- Thin lower shaft of a servo's output: it steadies the output gear and turns the position sensor.
- z 0 is the top of the deck; everything is on one axis.
- Output gear: 2.0 mm H7 socket in hard steel, z 4.1 to 7.2. The joint must be rigid and permanent.
- An intermediate gear with a 1.75 mm bore turns freely on it, z 0.02 to 4.08.
- Ball bearing, bore 1.5 mm, z −2.5 to 0. It pushes sideways with 67 N at stall.
- Sensor rotor, z −6.2 to −3.4: a slot 1.08 mm across flats, to be gripped without play.
- For gear changes it is pulled up by hand out of rotor, bearing and intermediate gear, and put back the same way.
- Greased, dry space. 30,000 a year.

It goes in from above, so its diameters may only grow towards the head: 1.49 mm in the bearing, 1.73 mm in the intermediate gear and 2.02 mm in the socket. Tapers 0.5 mm long join them and guide it in.

The 1.73 mm journal is the critical section. At the socket's mouth the bearing's 67 N acts on 5.35 mm: 358 N·mm, or about 700 MPa. That calls for a hardened alloy steel, 42CrMo4. Cold heading forms the stepped blank with hardly any waste, and the seats are ground after hardening.

The head is 0.02 mm over the socket's nominal size and is pressed in 3.1 mm deep, of which 2.3 mm grips at full diameter. The bearing journal is 0.01 mm under the bore, so it slides out by hand.

Two flats, 1.1 mm apart, are a light press in the rotor's 1.08 mm slot. They take out the play and still let go.

The model, in CadQuery:

```python
"""Output spindle."""

import cadquery as cq

DECK_Z = 14.5
PLAY = 0.02
PUSH = 0.01
BREAK, LEAD_IN = 0.1, 0.3
OUTPUT_WHEEL_Z = 18.6
SOCKET_D, SOCKET_H = 2.0, 3.1  # blind, so that no water passes from the horn screw's hole
SPINDLE_PRESS = 0.02  # on the diameter: the head, ground to h5, is tight in every socket that is reamed to H7 and then hardened
CENTRE_BORE = 1.75
SPINDLE_D, TAPER_H = CENTRE_BORE - PLAY, 0.5  # long tapers join its three diameters
TAIL_W, TAIL_Z, TAIL_TIP_D = 1.1, 8.7, 0.9  # two flats drive the potentiometer
BEARING_BORE = 1.5
JOURNAL_D = BEARING_BORE - PUSH  # ground to h5, the spindle slides into the bearing's smallest bore
SEAT_Z = 11.2


def section(*points):
    """Half section in the XZ plane, as (radius, height), to be revolved about z."""
    return cq.Workplane("XZ").polyline(points).close()


def spindle_outline():
    """(radius, height) from the tail up, with the deck at 0: bearing journal, centre gear's journal, and the head that is pressed into the gear."""
    tail, mouth, head = TAIL_Z - DECK_Z, OUTPUT_WHEEL_Z - DECK_Z, (SOCKET_D + SPINDLE_PRESS) / 2
    return [(TAIL_TIP_D / 2, tail), (JOURNAL_D / 2, tail + TAPER_H), (JOURNAL_D / 2, BREAK), (SPINDLE_D / 2, BREAK + TAPER_H), (SPINDLE_D / 2, mouth),
            (head, mouth + TAPER_H), (head, mouth + SOCKET_H - LEAD_IN), (head - BREAK, mouth + SOCKET_H)]


outline = spindle_outline()
bottom, top = outline[0][1], outline[-1][1]
spindle = section((0, bottom), *outline, (0, top)).revolve(360, (0, 0, 0), (0, 1, 0))
flats = (
    cq.Workplane("XY", origin=(0, 0, bottom))
    .pushPoints([(0, side * (TAIL_W + 1) / 2) for side in (-1, 1)])
    .rect(SOCKET_D, 1)
    .extrude(SEAT_Z - TAIL_Z)
)

result = spindle.cut(flats)
```
